Design the part that hangs a tilting loudspeaker under an aircraft's payload plate. All sizes are from the pitch axis and the speaker's middle.

- Speaker: turns by 90° on two bushes whose outer faces are 41.1 to each side. Its tail sweeps a radius of 42 above the axis.
- Axles: 9 mm, pushed in from outside on both sides and in line, each held by two M2.5 x 6 screws, 7.6 above and below the axis, through a 1.5 flange.
- Stops: two blades on the speaker meet this part's front and rear edges on one side, 11 from the axis and 18 above it. At servo stall they push with 67 N.
- Payload plate: 3 thick, underside 50 above the axis; four M3 x 8 screws from above at 15 to each side, 5.5 fore and aft.
- Carries 0.48 kg through hard landings, in rain.
- 500 a year.

A U round the speaker holds both axles and leaves front and rear open for the swing. One strip bent twice does it, in 5052, which bends well.

The strip is 22 wide, because the stops need edges 11 mm from the axis. It is 5 thick, so that every screw finds its thread in the metal: the M3 x 8 has 5 mm left after the plate, and the M2.5 x 6 has 4.5 after the axle's flange. Nuts on the inside would be in the speaker's way.

The arms are 83 apart, which gives each bush 0.4 mm of play. The underside of the top is 45 above the axis, 3 mm clear of the tail's sweep. The inside bend radius is 14, nearly three times the thickness, which is gentle on the material.

Bending never puts two holes exactly in line, so all holes are drilled afterwards in a jig. The lower ends are rounded about the axis. The part is tumbled and anodised.

CAD program (build123d, mm):

```python
"""Bracket. A U round the speaker: x along the pitch axis, z up."""

import math
from build123d import *

ARM_Z = 305  # the aircraft's arm axes above the floor; BELLY_Z is measured from them, SPEAKER_Z (the pitch axis) from the floor
BELLY_Z = -31
SPEAKER_Z = 206
AXLE_D = 9
AXLE_SCREW_R = 7.6
BRACKET_INSIDE, BRACKET_THICK, BRACKET_WIDTH, BRACKET_BEND_R = 83, 5, 22, 14
BRACKET_SCREWS = tuple((x, y) for x in (-15, 15) for y in (-5.5, 5.5))
PAYLOAD_SIZE = (116, 60, 3)
DAMPER_HEIGHT = 15
BRACKET_RISE = ARM_Z + BELLY_Z - DAMPER_HEIGHT - PAYLOAD_SIZE[2] - BRACKET_THICK - SPEAKER_Z


def tan(degrees):
    return math.tan(math.radians(degrees))


def half_section(points):
    """A sketch of (diameter, z) points, to be revolved about z."""
    with BuildSketch(Plane.XZ) as sketch:
        with BuildLine():
            Polyline([(d / 2, z) for d, z in points], close=True)
        make_face()
    return sketch.sketch


def turned(points):
    with BuildPart() as part:
        revolve(half_section(points), Axis.Z)
    return part.part


def rods(points, d, z0, z1, draft=0):
    """Upright cylinders from z0 to z1 at the points; with draft they narrow toward z1."""
    rod = turned([(0, z0), (d, z0), (d - 2 * tan(draft) * abs(z1 - z0), z1), (0, z1)])
    return [Pos(x, y) * rod for x, y in points]


BRACKET_OUTSIDE = BRACKET_INSIDE / 2 + BRACKET_THICK
AXLE_SCREWS = [(0, -AXLE_SCREW_R), (0, AXLE_SCREW_R)]

half, top = BRACKET_INSIDE / 2, BRACKET_RISE + BRACKET_THICK
with BuildPart() as part:
    with BuildSketch(Plane.XZ):
        with Locations((0, top)):
            RectangleRounded(2 * BRACKET_OUTSIDE, 2 * top, BRACKET_BEND_R + BRACKET_THICK, align=(Align.CENTER, Align.MAX))
        with Locations((0, BRACKET_RISE)):
            RectangleRounded(BRACKET_INSIDE, 3 * top, BRACKET_BEND_R, align=(Align.CENTER, Align.MAX), mode=Mode.SUBTRACT)
    extrude(amount=BRACKET_WIDTH / 2, both=True)
    with BuildSketch(Plane.YZ):
        Circle(BRACKET_WIDTH / 2)
        Rectangle(BRACKET_WIDTH, top, align=(Align.CENTER, Align.MIN))
        Circle(AXLE_D / 2, mode=Mode.SUBTRACT)
        with Locations(AXLE_SCREWS):
            Circle(2.5 / 2, mode=Mode.SUBTRACT)  # M2.5
    extrude(amount=2 * half, both=True, mode=Mode.INTERSECT)
    add(rods(BRACKET_SCREWS, 3, BRACKET_RISE, top), mode=Mode.SUBTRACT)  # M3

result = part.part
```
